- Cross shaft of a lifting spray unit on a line marking robot.
- Datum: the shaft's middle; distances apply to both sides.
- It turns in two plastic bushes of 15 mm bore, whose outer faces are at 97 mm. They close in when wet, and the shaft must stay free.
- A nozzle arm, 20 mm wide with a 15 mm bore, turns on it and must stay in the middle.
- On each side a disc carrier with a 15 mm bore slides along it, and is clamped by an M6 thumb screw from above. The screw's centre travels from 24.5 to 74.5 mm and must stop there. Clamped, both carriers must turn together.
- Load: 200 N across the middle.
- Room: 105 mm each side. Paint, water, sand.
- 1,000 a year.

Wet bushes are the main risk, so I turn the shaft to 14.9 mm rather than 15. The arm and carriers run a little looser for it, which hand-set parts can bear.

Each side gets a milled flat 1.45 mm deep, from 21.45 to 77.55 mm. The thumb screw's tip presses on it, so a carrier can't turn on the shaft. The flat's ends catch the 6 mm tip at both limits of travel. Both flats face the same way, so the carriers rise together.

Two grooves beside the arm take clips that leave it 0.2 mm of play each side. They are 12 mm across and form the weakest section: 200 N over the bushes gives 8.4 N m there, or 50 MPa. Outer grooves at 97.5 mm hold the shaft between its bushes.

It is 303 stainless, 203 mm long, turned against a centre and passivated. The centre hole is cut with a 2 mm centre drill, 5 mm deep and 4.25 mm across at the mouth. Its cone is 60°, because a 60° lathe centre finds no seat in a 90° one.

The model, in FreeCAD:

```python
"""Lift shaft, along z from its middle, with y up."""

import math

import FreeCAD as App
import Part
from FreeCAD import Vector

LINE_W = 125
LINE_RANGE = (50, 150)
SHAFT_D = 15
SHAFT_L = 203
FLAT_AT = 6
SHAFT_GROOVE = (14.3, 97.5, 1.1)
SHAFT_PLAY = 0.1  # comes off the shaft, which stays free in its pressed-in bushes when they swell in the wet
ARM_W = 20
ARM_GROOVE = (12, 10.2, 1.35)  # DIN 6799; a clip at each side keeps the nozzle arm in the middle
DISC_ARM_X = 72
SIDES = (-1, 1)


def ring(inside, outside, z, width):
    base = Vector(0, 0, z)
    return Part.makeCylinder(outside / 2, width, base).cut(Part.makeCylinder(inside / 2, width, base))


FLAT_ENDS = [DISC_ARM_X - ARM_W / 2 + (w - LINE_W) / 2 + s * 6.1 / 2 for s, w in zip(SIDES, LINE_RANGE)]  # they stop the thumb screw's tip
SHAFT_FLATS = [(-FLAT_ENDS[1], -FLAT_ENDS[0]), FLAT_ENDS]

shaft = Part.makeCylinder((SHAFT_D - SHAFT_PLAY) / 2, SHAFT_L, Vector(0, 0, -SHAFT_L / 2))
shaft = shaft.makeChamfer(1, [e for e in shaft.Edges if isinstance(e.Curve, Part.Circle)])

# centre hole, seats a 60 degree lathe centre
top = Vector(0, 0, SHAFT_L / 2)
down = Vector(0, 0, -1)
shaft = shaft.cut(Part.makeCylinder(2 / 2, 5, top, down))
shaft = shaft.cut(Part.makeCone(4.25 / 2, 0, 4.25 / 2 / math.tan(math.radians(60 / 2)), top, down))

for d, start, width in (SHAFT_GROOVE, ARM_GROOVE):
    for z in (start, -start - width):
        shaft = shaft.cut(ring(d, 20, z, width))
for z0, z1 in SHAFT_FLATS:
    shaft = shaft.cut(Part.makeBox(2 * SHAFT_D, SHAFT_D - FLAT_AT, z1 - z0, Vector(-SHAFT_D, FLAT_AT, z0)))

result = shaft
Part.show(result)
```
